Four of these rollers steer a printer's tower along an aluminium rail, two above it and two beneath, with no side play. The rail has a slot 8.2 mm wide whose edges are chamfered 2 mm at 45 degrees, so the groove is 12.2 mm wide at the face. The roller's axis lies 13.5 mm from that face. It turns on two 608 ball bearings (8 x 22 x 7 mm), whose inner rings are a press fit on a fixed 8 mm axle, with 16.1 mm between the axle's shoulder and its clip. One roller may carry 520 N toward the rail, or 75 N sideways, at up to 0.1 m/s. Dust is normal, and the rail's anodised surface must not be scored. We need 800 a year.

A roller softer than the rail won't score it, so I choose acetal. At 800 a year it is turned from bar, with no mould to pay for.

Both 45 degree flanks bear on the rail's chamfers, so any load toward the rail also centres the roller. At 520 N each flank carries 520 / (2 x cos 45°) = 370 N. The crown is 31 mm across and dips 2 mm into the groove. The shoulders are 26 mm across, which leaves them 0.5 mm clear of the rail's face. If they touched, the flanks would lose their grip.

The width is 16 mm: two 7 mm bearing seats with a 2 mm rib between them. The rib locates the roller both ways on its bearings. The seats are 21.92 mm across, a press fit on the 22 mm rings. The first seat is bored before parting off, the second from the other side. All outer edges of the seats are broken by 0.4 mm to lead the bearings in.

The part in CadQuery (millimetres):

```python
"""Guide roller. Both flanks bear in the guide rail's V, so weight and preload leave the trolley no side play"""

import cadquery as cq

SLOT = 8.2
VEE = 2  # 45 degree chamfers on the two slots that guide the trolley
ROLLER_D, ROLLER_WIDTH, SHOULDER_RELIEF = 27, 16, 0.5
SEAT_MOUTH, ROLLER_SEAT, EDGE_BREAK = 19, 21.92, 0.4  # for two 608 bearings
BEARING_WIDTH = 7


def turned(outline):
    """Revolves (radius, z) corners about Z."""
    return cq.Workplane("XZ").polyline(outline).close().revolve(360, (0, 0), (0, 1))


VEE_SHOULDER, VEE_CROWN = ROLLER_D / 2 - SHOULDER_RELIEF, ROLLER_D / 2 + VEE
VEE_FLANK = ((ROLLER_WIDTH - SLOT) / 2 - VEE - SHOULDER_RELIEF, (ROLLER_WIDTH - SLOT) / 2)
rim = [(VEE_SHOULDER, EDGE_BREAK), (VEE_SHOULDER, VEE_FLANK[0]), (VEE_CROWN, VEE_FLANK[1])]

seat = ROLLER_SEAT / 2
near = [(SEAT_MOUTH / 2, BEARING_WIDTH), (seat, BEARING_WIDTH), (seat, EDGE_BREAK), (seat + EDGE_BREAK, 0), (rim[0][0] - EDGE_BREAK, 0), *rim]

result = turned(near + [(r, ROLLER_WIDTH - z) for r, z in reversed(near)])
```
